One cap design must finish all four wheels of a tracked robot, under the M3 socket head screw (head 5.5 mm wide, 3 mm high) in each wheel's middle.
- Driven wheels, two: the cap clamps a 2 mm disc to its hub. The disc's hole is 8.3 mm with flats 6.3 mm apart, and the hub's end lies 0.5 mm below the disc's face.
- Free wheels, two: the cap seats on the end of a fixed tubular axle, a ring of 4.4 mm outside and 3.2 mm inside, under 1,500 N. The axle stands 0.2 mm proud of a bearing whose inner ring is 6.9 mm outside. The cap keeps the wheel on but may touch only that inner ring, not the turning flange of 12.5 mm around it.
- It may stand out 15 mm at most.
- Visible, knocked and wiped with disinfectant. 1,200 a year.

The two jobs meet in one feature: a land on the back, 6 mm in diameter and 0.3 mm high. On a free wheel it can touch only the bearing's inner ring and holds the rest of the cap clear of the flange. On a driven wheel it drops between the hole's flats and stops 0.2 mm short of the hub, so the 11 mm rim clamps the disc.

The axle's end presses on the land with 1,500 / 7.1 = 211 MPa. Aluminium 6061-T6 yields at about 275 MPa, so it holds, without much to spare.

A 5.7 mm recess takes the screw head down to a 1 mm floor. The cap is 3.5 mm high, so the head stands 0.5 mm proud. The side tapers from 11 to 7 mm, which leaves no square edge to catch.

It is turned, drilled and parted off in one set-up, then tumbled and anodised blue against wiping.

The model, in CadQuery:

```python
"""Hub cone."""

import cadquery as cq

M3_HOLE = 3.2  # clears the wheel's middle M3 screw
CONE_D, CONE_TOP_D, CONE_H = 11, 7, 3.5
CONE_RIM = 0.5
CONE_BORE, CONE_FLOOR = 5.7, 1
CONE_LAND_D, CONE_LAND_L = 6, 0.3  # on its back: keeps an idler by the inner ring only, and enters a drive disc's hole


def cone_profile():
    return [(CONE_D / 2, 0), (CONE_D / 2, CONE_RIM), (CONE_TOP_D / 2, CONE_H)]


cone = (
    cq.Workplane("XZ")
    .polyline([(0, 0), *cone_profile(), (0, CONE_H)])
    .close()
    .revolve(360, (0, 0), (0, 1))
    .union(cq.Workplane("XY").circle(CONE_LAND_D / 2).extrude(-CONE_LAND_L))
    .faces(">Z")
    .workplane(origin=(0, 0, CONE_H))
    .cboreHole(M3_HOLE, CONE_BORE, CONE_H - CONE_FLOOR)  # for an ISO 4762 M3 head
)

result = cone
```
